A field carrier stands on four 40 × 40 mm legs, each with a slot for M8 nuts down the middle of every face. A fixed axle has to be held at each leg's foot.

1. Axles point outward, 110 mm above the leg's end. The front ones lie in the leg's mid-plane, the rear ones 24 mm behind its rear face.
2. Each axle has a 19.9 mm spigot behind a 28 mm collar. The rear spigot is 54 mm long and wants support at two places; the front one is 3.5 mm.
3. The collar seats 4 mm outside the leg's outer face.
4. The wheel's centre is 110 mm outside that face and pushes up with 950 N at worst. At the rear, a chain adds 1,060 N upward, 38 mm outside it.
5. Wet soil and flying stones.
6. Eight a year.

Both axle positions suit one shape: a channel whose web back lies 24 mm from the axle. In front it wraps the leg, with 4 mm of web plus half the leg making the 24. At the rear it stands behind the leg with its back against it. So one laser-cut and bent piece in 4 mm S235 does all four corners, and the steel can be welded to the axle.

The inside is 41 mm wide, 1 mm more than the leg. The 20 mm axle hole and two 9 mm holes are drilled through both flanges in line, after bending.

Three web screws 75 mm apart hold it. At the rear, wheel and chain twist it with 185 N m, or 1.2 kN at each outer screw.

In front the outer flange takes the axle alone, held by side screws 60 mm apart. If these carried everything, it would bend at about 220 MPa, near yield. The web's screws take a share, but this is the place to watch.

CAD program (CadQuery, mm):

```python
"""Axle bracket."""

import cadquery as cq

PROFILE = 40
CLEAR = {4: 4.5, 6: 6.6, 8: 9}  # clearance holes
BRACKET_T, BRACKET_R, BRACKET_IN, BRACKET_FLANGE = 4, 4, 41, 46
BRACKET_UP, BRACKET_DOWN = 130, 65  # from the axle
BRACKET_WEB_HOLES, BRACKET_SIDE_HOLES = (-45, 30, 105), (-30, 30)
AXLE_OFFSET = BRACKET_T + PROFILE / 2  # from the back of the channel
AXLE_HOLE = 20


def channel(width, height, thickness, radius, length):
    """A bent channel that stands on its web."""
    inside = (
        cq.Workplane("XY", origin=(0, thickness, 0))
        .box(width - 2 * thickness, height - thickness, length, centered=(True, False, False))
        .edges("|Z and <Y")
        .fillet(radius)
    )
    return (
        cq.Workplane("XY")
        .box(width, height, length, centered=(True, False, False))
        .edges("|Z and <Y")
        .fillet(radius + thickness)
        .cut(inside)
    )


def make_axle_bracket():
    """The back of the web lies on y = 0 and the axle on z = 0."""
    bracket = channel(
        BRACKET_IN + 2 * BRACKET_T, BRACKET_FLANGE, BRACKET_T, BRACKET_R, BRACKET_DOWN + BRACKET_UP
    ).translate((0, 0, -BRACKET_DOWN))
    web_holes = (
        cq.Workplane("XZ")
        .pushPoints([(0, z) for z in BRACKET_WEB_HOLES])
        .circle(CLEAR[8] / 2)
        .extrude(-BRACKET_T)
    )
    side_holes = (
        cq.Workplane("YZ")
        .pushPoints([(AXLE_OFFSET, z) for z in BRACKET_SIDE_HOLES])
        .circle(CLEAR[8] / 2)
        .extrude(BRACKET_IN, both=True)
    )
    axle_hole = (
        cq.Workplane("YZ")
        .center(AXLE_OFFSET, 0)
        .circle(AXLE_HOLE / 2)
        .extrude(BRACKET_IN, both=True)
    )
    return bracket.cut(web_holes).cut(side_holes).cut(axle_hole)


result = make_axle_bracket()
```
